The screws round a robot's shoulder joint must be hidden, yet a dealer has to reach them. This part covers one half of the circle. A separate filler covers the other half.

z runs from the joint's seam toward the housing.

- Seat: a fixed flange 198 mm across, from z = 24 to 36, with two 4 mm notches opposite each other, on the line where the two halves meet.
- Inside, up to z = 18, the neighbouring link's sleeve turns. It is 184 mm across and must not be touched.
- A felt dust ring, 184.4 to 203 mm across, rubs on this part's front face at z = 1.
- Behind, at z = 36, the housing continues at 210 mm diameter, and the outside should flow into it.

It sees knocks, splashes and 0 to 45 °C. It must go on and off without tools. Make 200 a year.

A half ring with snaps, in small numbers, suits PA12 printed from powder: it needs no mould, and nylon bends without cracking. It is painted afterwards.

The part spans 180° and seats on the flange with 0.1 mm of play. A barb at each end, 0.75 mm deep and 10 mm long, drops into a notch. To pass the flange the ends spread by only 1.5 mm in all, so hands are enough to put it on.

It comes off with a fingernail. The barbs have square backs that lock in the notches, and the outside is flush with the filler and the housing, so on a plain outside fingers find nothing to lift an end by the 0.75 mm that frees it. Each end therefore has a nail groove in the outside, 5 mm from the end: 12 mm long, 1.5 mm wide and 2 mm deep, slanting under toward the end. It stops 2 mm short of the rear edge and leaves at least 2.1 mm of wall under it. Lifting one end takes only about 1 N: 2 × 1700 MPa × 1280 mm⁴ × 0.75 mm / (π × (100 mm)³).

The outside grows from 204 mm at the seam to 210 mm at the housing. The wall is just over 2 mm near the front and nearly 6 mm at the rear edge.

At the front a rib 6 mm long reaches inward to 185.2 mm diameter. It stiffens the thin edge, and it widens the front face so that the felt rubs on a full track instead of a 2 mm rim. It stays 0.6 mm clear of the turning sleeve.

CAD program (build123d, mm):

```python
"""Shoulder band. Half of the cover over a joint's screws. The clip snaps on; the filler, without barbs, lies under the saddle."""

import math
from typing import NamedTuple
from build123d import *

Y_J2 = 126
Y_ARM = 232
SEAM = 1  # gap between two links, closed by a slide ring
NOTCH_D, BARB = 4, 0.75  # notches that the split covers snap into, and their barbs
MARK_D, MARK_DEPTH, MARK_LENGTH = 3, 0.6, 3  # nicks on both sides of a seam, which face each other at zero


class Bolts(NamedTuple):
    """A ring of screws or dowels: diameter, length, count, circle diameter and the angle of the first."""
    d: float
    length: float
    count: int
    circle: float = 0
    start: float = 0

    @property
    def angles(self):
        return [self.start + 360 * k / self.count for k in range(self.count)]


class Module(NamedTuple):
    """One size of joint drive. z runs from the joint's seam into the housing: sensor, bearing, reducer, motor, brake, encoders, board."""
    size: int  # of the strain-wave set
    rim_d: float  # torque sensor: the rim that the next link slides over
    rim_w: float
    sleeve_d: float  # the next link's sleeve, outside
    windows: tuple  # between the sensor's spokes: inner and outer diameter, spoke width, count
    recess: tuple  # for the hub screws: diameter, depth
    neck_d: float  # seal land
    seal: tuple  # output seal: outer diameter, width
    retainer: tuple  # diameter, thickness, spigot
    bearing: tuple  # crossed rollers: bore, outer diameter, width
    pilot: float  # the sensor reaches so far into the bearing
    shoulder: float  # of the output hub
    case: tuple  # front diameter, where it ends, rear diameter
    spline: tuple  # outer diameter, width, pitch diameter
    cup: tuple  # length, boss diameter, boss thickness, bore
    plate: float  # bearing plate's flange
    shell: tuple  # motor shell: diameter, flange
    motor: tuple  # stator diameter, stack, stator bore, rotor bore, end winding, slots
    journal: float
    ball_bearing: tuple  # name, outer diameter
    tube: tuple  # output tube: diameter, wall, and the rotor's bore round it
    tube_seal: tuple  # between the two, in front: outer diameter, width
    tube_bearing: tuple  # and behind: name, outer diameter, width
    nut: tuple  # of the wave generator: diameter, across its flats
    brake: tuple  # diameter, length
    rings: tuple  # outer diameters of the motor's and the output's encoder ring
    board: tuple  # diameter, centre hole
    link_bolts: Bolts
    hub_bolts: Bolts
    retainer_bolts: Bolts
    case_bolts: Bolts  # with a circle: through a flange; without: radial
    cup_bolts: Bolts
    spline_bolts: Bolts
    brake_bolts: Bolts
    board_bolts: Bolts
    link_pin: Bolts  # dowels: sensor to link, sensor to hub, case to housing, flexspline to hub
    hub_pin: Bolts
    case_pins: Bolts  # without a circle: parallel keys
    cup_pins: Bolts  # hardened; without help from the screws they bear the drive's peak and its brake's torque

    z_retainer = property(lambda m: m.rim_w + SEAM)
    z_case = property(lambda m: m.z_retainer + m.retainer[1])
    z_bearing = property(lambda m: m.z_case + m.retainer[2])
    z_shoulder = property(lambda m: m.z_bearing + m.bearing[2])
    z_cup = property(lambda m: m.z_shoulder + m.shoulder)
    z_plate = property(lambda m: m.z_cup + m.cup[0])
    z_spline = property(lambda m: m.z_plate - m.spline[1])
    z_shell = property(lambda m: m.z_plate + m.plate)
    z_stack = property(lambda m: m.z_plate + STACK_GAP)
    z_wall = property(lambda m: m.z_stack + m.motor[1] + m.motor[4] + WINDING_GAP)
    z_brake = property(lambda m: m.z_wall + REAR_WALL)
    z_rings = property(lambda m: m.z_brake + m.brake[1])
    z_hub = property(lambda m: m.z_rings + RING_H / 2 - m.tube_bearing[2] - HUB_GRIP)
    z_board = property(lambda m: m.z_rings + READER_H)
    spoke_fillet = property(lambda m: SPOKE_FILLET if m is M45 else 0)
    large = property(lambda m: m.size > 30)
    grade = property(lambda m: "Large" if m.large else "Small")


STACK_GAP, WINDING_GAP, REAR_WALL = 15, 1.5, 8  # bearing plate to stack, end winding to wall, rear wall
RING_H = 7
READER_H = 13
HUB_GRIP = 5
CASE_FLANGE_D = 198
SPOKE_FILLET = 2  # between the largest sensor's spokes and its seal land, for at J1 they carry the whole arm's tilting moment
M45 = Module(45, 168, 18, 184, (112, 136, 3, 8), (98, 10), 110, (130, 7), (172, 5, 2), (100, 150, 20), 3, 6, (168, 52, 160), (155, 19, 114.3), (50, 72, 8, 32),
             6, (123, 7), (115, 30, 87, 72, 6.5, 24), 35, ("6807", 47), (25, 2, 28), (35, 4), ("6805", 37, 7), (44, 41), (90, 15), (58, 42), (100, 24),
             Bolts(6, 16, 16, 0, 11.25), Bolts(8, 35, 12, 78, 15), Bolts(5, 16, 16, 159), Bolts(6, 20, 16, 184, 11.25),
             Bolts(10, 20, 8, 56, 22.5), Bolts(8, 45, 12, 140, 15), Bolts(4, 16, 4, 78), Bolts(3, 20, 4, 70, 45),
             Bolts(5, 8, 1, 152, 11.25), Bolts(6, 16, 1, 78, 90), Bolts(6, 16, 1, 184, 270), Bolts(8, 16, 2, 58))


class Pod(NamedTuple):
    """A joint housing: a barrel along z from its seam, with a saddle toward +y for the neighbouring link."""
    module: Module  # the drive inside
    wall: float
    rows: list  # sections: y and z of the wide side, y and z of the narrow side, half width, share of the shield shape
    saddle: tuple  # z of its axis, height, top radius, thickness of its top, radius of the room under it
    rim: list  # half of the saddle's scalloped rim: z, angle from +y, radius
    dome: list  # the cap's sections above the end face, as rows
    opening: tuple  # in the end face, over the drive board's plugs: diameter, thickness of the lip
    cap_room: tuple  # height inside the cap, at its edge and in its middle
    band: list = None  # the split cover between seam and barrel, outside: radius, z
    neck: tuple = None  # under the band: outer diameter of the housing's sleeve, and of the room for the band


SHOULDER = Pod(M45, 7,
               [(-105, 36, 105, 36, 105, 0), (-107, 80, 107, 80, 107, 0), (-105, 140, 106, 140, 106, 0.05), (-100, 200, 100, 200, 99, 0.4), (-93, 248, 92, 248, 90, 0.8)],
               (Y_ARM - Y_J2, 138, 87, 22, 80),
               [(15, 0, 112), (19, 28, 112), (33, 54, 112), (60, 63, 113), (112, 65, 113), (164, 61, 112), (182, 43, 111), (198, 22, 109), (204, 0, 108)],
               [(-86, 9, 85, 9, 83, 0.8), (-52, 14, 52, 14, 51, 0.8), (-10, 16, 10, 16, 10, 0.8)], (150, 6), (8.5, 14.5),
               [(102, SEAM), (103, 20), (105, 36)], (CASE_FLANGE_D, 210.6))
COVER_WALL = 1.8
COVER_PLAY = 0.1
BAND_RIB = 6  # stiffens the shoulder's band
NAIL_GROOVE = (1.5, 12, 2, 5, 2)  # in the shoulder's band: width, length, depth, and how far it is from the half's end and from the rear edge


def polar(radius, angle):
    return radius * math.cos(math.radians(angle)), radius * math.sin(math.radians(angle))


def ring(inner_d, outer_d, z0, z1):
    return [(inner_d / 2, z0), (outer_d / 2, z0), (outer_d / 2, z1), (inner_d / 2, z1)]


def revolved(outline, angle=360):
    with BuildPart() as solid:
        with BuildSketch(Plane.XZ):
            Polygon(*[p[:2] for p in outline], align=None)
        revolve(axis=Axis.Z, revolution_arc=angle)
    return solid.part


def mark_places(radius, *angles):
    return [Pos(*polar(radius + MARK_D / 2 - MARK_DEPTH, a), 0) for a in angles]


def marks(places, z, way):
    """They run from a face at z along way."""
    return [place * revolved(ring(0, MARK_D, *sorted((z - way, z + way * MARK_LENGTH)))) for place in places]


def half_cover(outline, seat_d, z0, z1, nicks=()):
    """The +x half of a split cover. A barb at each end snaps into a notch of the seat."""
    with BuildPart() as half:
        add(Rot(0, 0, -90) * revolved(outline, 180))
        reach = math.sqrt((NOTCH_D / 2) ** 2 - BARB ** 2) - 0.2
        for side in (1, -1):
            with BuildSketch(Plane.XY.offset(z0)):
                Polygon(*[(x, side * (seat_d / 2 + y)) for x, y in ((0, 0.6), (0, 0.1), (reach / 2, -BARB), (reach, -BARB), (reach, 0.6))[::side]], align=None)
            extrude(amount=z1 - z0)
        if nicks:
            add(nicks, mode=Mode.SUBTRACT)
    return half.part


def nail_grooves(low, high):
    """One near each end of a half cover, along the outside's slope between two points (radius, z). It slants under toward the end, so that a
    fingernail lifts the barb out of its notch."""
    width, length, depth, near, rear = NAIL_GROOVE
    (r0, z0), (r1, z1) = low, high
    with BuildPart() as grooves:
        for side in (1, -1):
            outside = Plane((near, side * math.sqrt(r1 ** 2 - near ** 2), z1), (1, 0, 0), (0, side * (r1 - r0), z1 - z0))
            with BuildSketch(outside.offset(-rear - length)):
                Polygon(*[(x + y / 2, side * y) for x, y in ((0, -depth), (width, -depth), (width, 1), (0, 1))[::side]], align=None)
            extrude(amount=length)
    return grooves.solids()


pod = SHOULDER
clip = True

m, seat = pod.module, pod.neck[0] / 2 + COVER_PLAY
start, end = (m.z_case if m.case_bolts.circle else m.z_retainer), pod.band[-1][1]
sleeve = m.sleeve_d / 2 + 0.6
front = max(pod.band[0][0] - COVER_WALL - 0.2, sleeve)
rib = [(front, SEAM + BAND_RIB), (sleeve, SEAM + BAND_RIB), (sleeve, SEAM)] if front > sleeve + COVER_WALL else [(front, SEAM)]
outline = [*pod.band, (seat, end), (seat, start), (min(front, seat), start - 1), *rib]
nicks = nail_grooves(*pod.band[-2:]) if pod is SHOULDER else [] if m.large else marks(mark_places(pod.band[0][0], 0), SEAM, 1)

result = half_cover(outline, pod.neck[0], start + 1, end - 1, nicks) if clip else revolved(outline, 180)
```
